A light craneway hangs its tracks by their heads. This part grips a head and passes the load on, in two places: under a vertical M24 hanger bolt, and between two upright plates, 40 mm apart, of an end carriage.

- Track head: 50 wide, 32 high, outer corners of radius 10. Its neck below is 10 wide and 16 high, with fillets of 5.
- Datum: top of the head, on the track's middle.
- Hanger bolt: M24, on the middle, from above.
- Carriage plates: M12 bolts through both, 25 either side of the middle and 20 above the datum.
- An M8 bolt crosses the head 16 below the datum, to stop sliding.
- Load: 6.6 kN downward.
- Room: 50 either side of the middle, 74 above the datum.
- It is pushed on from the track's end, over paint.
- 480 a year, indoors, damp.

One block does both jobs, so I need a single jig. I mill it from S355 bright bar, 80 x 80 and 40 thick, which just fills the gap between the carriage plates.

The opening is 51 wide and leaves 3 mm over the head, so it slides on over paint. Its throat of 22 clears the neck's fillets. The jaws under the head are 13 thick, which leaves 3 mm above the track's shoulder. Each carries 3.3 kN about 12.5 mm from its root: 41 Nm on a 40 x 13 section is 37 MPa.

Above the opening, 32 mm of steel takes the M24 thread, more than one diameter. Two 13.5 mm holes pass the carriage bolts, and a 9 mm hole runs across for the M8 bolt. The thread is masked when the block is powder-coated.

CAD program (CadQuery, mm):

```python
"""Track clamp. Slides over a track's head and is bolted through it: hung on an M24 bolt under a bracket, or bolted between two carriage plates.
The origin is the top of the head, on the track's middle; y points up and z along the track."""

import cadquery as cq

CLAMP_W, CLAMP_T, CLAMP_TOP, CLAMP_JAW, CLAMP_THROAT = 80, 40, 35, 13, 22
CLAMP_ROOF, CLAMP_PLAY, CLAMP_R = 3, 0.5, 8
CLAMP_BOLT_X, CLAMP_BOLT_Z = 25, 20
HEAD_W = 50
HEAD_H = 32
CLEAR = {4: 4.5, 5: 5.5, 6: 6.6, 8: 9, 10: 11, 12: 13.5, 16: 17.5}
BOTH = (-1, 1)
UPWARD = (True, False, True)

low = -HEAD_H - CLAMP_JAW


def clamp_opening():
    head = (
        cq.Workplane("XY", origin=(0, -HEAD_H, 0))
        .box(HEAD_W + 2 * CLAMP_PLAY, HEAD_H + CLAMP_ROOF, CLAMP_T, centered=UPWARD)
        .edges("|Z")
        .fillet(CLAMP_R)
    )
    throat = cq.Workplane("XY", origin=(0, low, 0)).box(CLAMP_THROAT, CLAMP_JAW, CLAMP_T, centered=UPWARD)
    return head.union(throat)


result = (
    cq.Workplane("XY", origin=(0, low, 0))
    .box(CLAMP_W, CLAMP_TOP - low, CLAMP_T, centered=UPWARD)
    .cut(clamp_opening())
    .faces(">Y")
    .workplane(origin=(0, CLAMP_TOP, 0))
    .hole(24, CLAMP_TOP - CLAMP_ROOF)
    .faces(">Z")
    .workplane(origin=(0, 0, CLAMP_T / 2))
    .pushPoints([(s * CLAMP_BOLT_X, CLAMP_BOLT_Z) for s in BOTH])
    .hole(CLEAR[12], CLAMP_T)
    .faces(">X")
    .workplane(origin=(CLAMP_W / 2, -HEAD_H / 2, 0))
    .hole(CLEAR[8], CLAMP_W)
)
```
